- Joins the incoming neutral's cable lug to the bar where branch neutrals end. Up to 1000 A.
- Datum: the middle of the lug's bolt row; y runs toward the incoming cables.
- Below: four threaded inserts with 28 mm heads, at x = ±22.2, y = 0 and y = -76.5, for M12 bolts.
- Above: the cable lug, 110 mm wide, bolted at y = 0. The branch bar is bolted at y = -76.5; its end is at y = -135.5, and a heel on it hangs down beside the plate from x = 59.
- Installers may fit two-hole compression lugs instead, so the full NEMA four-hole pad is needed: 14.3 mm holes, second row at y = 44.45.
- An earthed bracket stands at y = -161.9; keep 25.4 mm of air.
- Dry, indoors. 2,000 a year.

Every neighbour sits on one level, so a flat plate does the job. I take copper bar 101.6 × 6.35 mm with rounded edges: 640 mm², or 1.6 A/mm² at full current. It is a stock section, so the plate is only sawn to length, drilled and tinned. Cutting it from sheet would add edge length to cut and gain nothing.

The width leaves 8 mm beside the branch bar's heel. The length is 197.5 mm. At one end it finishes flush with the branch bar, which gives that bar its full seat and leaves 26.4 mm to the earthed bracket. The bolt holes allow 1.1 mm of shift, so that gap is gauged before the bolts are tightened. At the other end it runs 17.5 mm past the last row of holes.

There are six 14.3 mm holes in three rows: the four-hole pad, and one more row for the branch bar.

The model, in OpenSCAD:

```openscad
// Neutral plate.

$fn = 96;

IN = 25.4;
BAR_W = 101.6;
BAR_T = 6.35;
BAR_EDGE = 2.5;
PAD_Y = 340;
PAD_END = 402;
NEMA_PITCH = 1.75 * IN;  // NEMA four-hole pad
NEMA_HOLE = 9 / 16 * IN;
NEUTRAL_BAR_Y = 289.5;
NEUTRAL_BAR_L = 170;
NEUTRAL_BASE_Y = 263.5;
NEUTRAL_START = NEUTRAL_BAR_Y - NEUTRAL_BAR_L / 2;
eps = 0.01;

// Round holes along z.
module holes(start, end, points, d) {
    for (p = points)
        translate([p[0], p[1], start - eps])
            cylinder(h = end - start + 2 * eps, d = d);
}

// A length of round-edged bar along y.
module flat_bar(start, end) {
    translate([0, end, 0])
        rotate([90, 0, 0])
            linear_extrude(end - start)
                offset(r = BAR_EDGE)
                    offset(delta = -BAR_EDGE)
                        translate([-BAR_W / 2, 0])
                            square([BAR_W, BAR_T]);
}

// One row of a NEMA pad, across the plate.
function nema_holes(x, y) = [[x - NEMA_PITCH / 2, y], [x + NEMA_PITCH / 2, y]];

// NEMA four-hole pad. The main lug takes the first row; two-hole compression lugs lie along the run.
function nema_pad(x, y) = concat(nema_holes(x, y), nema_holes(x, y + NEMA_PITCH));

// A NEMA pad for the feeder's lug, and one more row for the branch bar.
function neutral_holes() = concat(nema_pad(0, 0), nema_holes(0, NEUTRAL_BASE_Y - PAD_Y));

difference() {
    flat_bar(NEUTRAL_START - PAD_Y, PAD_END - PAD_Y);
    holes(0, BAR_T, neutral_holes(), NEMA_HOLE);
}
```
